A vacuum generator has to sit in front of a slide whose rail moves up and down in its open front. The same bracket must end the slide's downward travel. Datum: rail centre plane (x = 0, positive into the slide), slide centre line (y = 0), lower end (z = 0).

- Slide: side face at y 26.5, with M4 threads at x 13, z 125, 171 and 217. A switch groove begins at x 25; keep it free.
- Rail: front face at x −3.
- A screw head on the rail, 8.5 mm across and 5 mm high, travels at y 5.2 from z 214.5 down to z 144.5, where it must be stopped. Steady force there: 150 N.
- Generator: 0.35 kg, back face at x −9.5, one M4 screw at y −8.5, z 157 and one 5 mm dowel at y −8.5, z 130.5.
- Dry, crumbs.
- 10 a year.

The rail fills the slide's front, so the bracket can only be fixed at the side. An angle does this: one leg on the side face, the other across the front. I fold it from 4 mm stainless 304, 118 mm long. The front leg lies from x −9.5 to −5.5 and clears the rail by 2.5 mm.

The rail's screw head reaches to x −8. It stands 2.5 mm deep in the sheet and stays 1.5 mm short of the generator. It runs in a slot 10.5 mm wide, whose lower end, at z 140.25, is the stop.

There the round head, of radius 4.25 mm, bears on the slot's round end, of radius 5.25 mm. The head's edge is broken by up to 0.5 mm, so 2 mm of its depth bears, and 150 N presses it on a strip only about 0.28 mm wide. By Hertz the peak pressure is about 340 MPa. Under such a line contact 304 begins to yield at about 1.8 × 205 = 370 MPa, so the stop holds the steady force, with little to spare. Three M4 screws, spread over 92 mm, keep the angle from turning. The generator's screw is tapped straight into the sheet, and its dowel sits in a hole reamed to 4.98 mm. The side leg ends at x 22, before the groove.

CAD program (build123d, mm):

```python
"""Generator bridge. An angle on the slide's far side. The head of a screw in the rail runs in its slot, whose lower end is the slide's hard stop."""

from build123d import *

HEAVY = 4
CLEAR = {4: 4.5, 5: 5.5, 6: 6.6, 8: 9}  # ISO 273, medium
DOWEL = 5
DOWEL_TIGHT = 0.02
SLIDE_OUT = 40
SLIDE_W = 53
SLIDE_STOP = 30
RAIL_L = 230
RAIL_PITCH = 10
RAIL_PAIR = 5.2
RAIL_HOLES = [(y, 6 + k * RAIL_PITCH) for k in range(RAIL_L // RAIL_PITCH - 1) for y in ((-RAIL_PAIR, RAIL_PAIR) if k % 9 == 3 else (0,))]
YOKE_TOP = -SLIDE_OUT - 1.5
GEN_X = (-30, -9.5)
GEN_SCREW, GEN_DOWEL, GEN_THREAD = (-8.5, 157), (-8.5, 130.5), 4
BRIDGE_Z, BRIDGE_X = (112, 230), 22
BRIDGE_SCREWS = [(13, z) for z in (125, 171, 217)]
STOP_SCREW, STOP_HEAD, STOP_SLOT = RAIL_HOLES[-1], 8.5, 10.5
CUT, ADD = Mode.SUBTRACT, Mode.ADD


def rod(d, start, end, mode=ADD):
    """A cylinder from point to point."""
    way = Vector(end) - Vector(start)
    with Locations(Plane(origin=start, z_dir=way)):
        Cylinder(d / 2, way.length, align=(Align.CENTER, Align.CENTER, Align.MIN), mode=mode)


def rod_x(d, y, z, xs, mode=ADD):
    rod(d, (xs[0], y, z), (xs[1], y, z), mode)


def rod_y(d, x, z, ys, mode=ADD):
    rod(d, (x, ys[0], z), (x, ys[1], z), mode)


def outline(*corners):
    """A polygon; a third number rounds its corner."""
    face = Face(Wire.make_polygon([c[:2] for c in corners]))
    for x, y, radius in [c for c in corners if len(c) == 3]:
        face = face.fillet_2d(radius, [face.vertices().sort_by_distance((x, y, 0))[0]])
    return face if face.normal_at().Z > 0 else -face


def folded(thickness, *corners):
    """The section of a folded sheet whose middle line runs through the corners."""
    points = [Vector(c) for c in corners]
    ways = [(b - a).normalized() for a, b in zip(points, points[1:])]
    faces = []
    for side in (1, -1):
        out = [Vector(-w.Y, w.X) * side * thickness / 2 for w in ways]
        bends = [(*tuple(p + m + n)[:2], thickness * (1 if a.cross(b).Z * side > 0 else 2)) for p, m, n, a, b in zip(points[1:], out, out[1:], ways, ways[1:])]
        faces.append([tuple(points[0] + out[0])[:2], *bends, tuple(points[-1] + out[-1])[:2]])
    return outline(*faces[0], *faces[1][::-1])


x, y, stop = GEN_X[1] + HEAVY / 2, (SLIDE_W + HEAVY) / 2, YOKE_TOP + STOP_SCREW[1]
low, high = stop - SLIDE_STOP - STOP_HEAD / 2, stop + SLIDE_OUT + STOP_SLOT / 2 + 2
with BuildPart() as bridge:
    with BuildSketch(Plane.XY.offset(BRIDGE_Z[0])):
        add(folded(HEAVY, (x, -SLIDE_W / 2), (x, y), (BRIDGE_X, y)))
    extrude(amount=BRIDGE_Z[1] - BRIDGE_Z[0])
    fillet(bridge.edges().filter_by(Axis.Y).group_by(Axis.X)[-1] + bridge.edges().filter_by(Axis.X).group_by(Axis.Y)[0], 4)
    with BuildSketch(Plane.YZ.offset(x)):
        with Locations((STOP_SCREW[0], (low + high) / 2)):
            SlotOverall(high - low, STOP_SLOT, rotation=90)
    extrude(amount=HEAVY / 2, both=True, mode=CUT)
    for hole in BRIDGE_SCREWS:
        rod_y(CLEAR[4], *hole, (0, SLIDE_W), CUT)
    rod_x(GEN_THREAD, *GEN_SCREW, (x - HEAVY, x + HEAVY), CUT)
    rod_x(DOWEL - DOWEL_TIGHT, *GEN_DOWEL, (x - HEAVY, x + HEAVY), CUT)

result = bridge.part
```
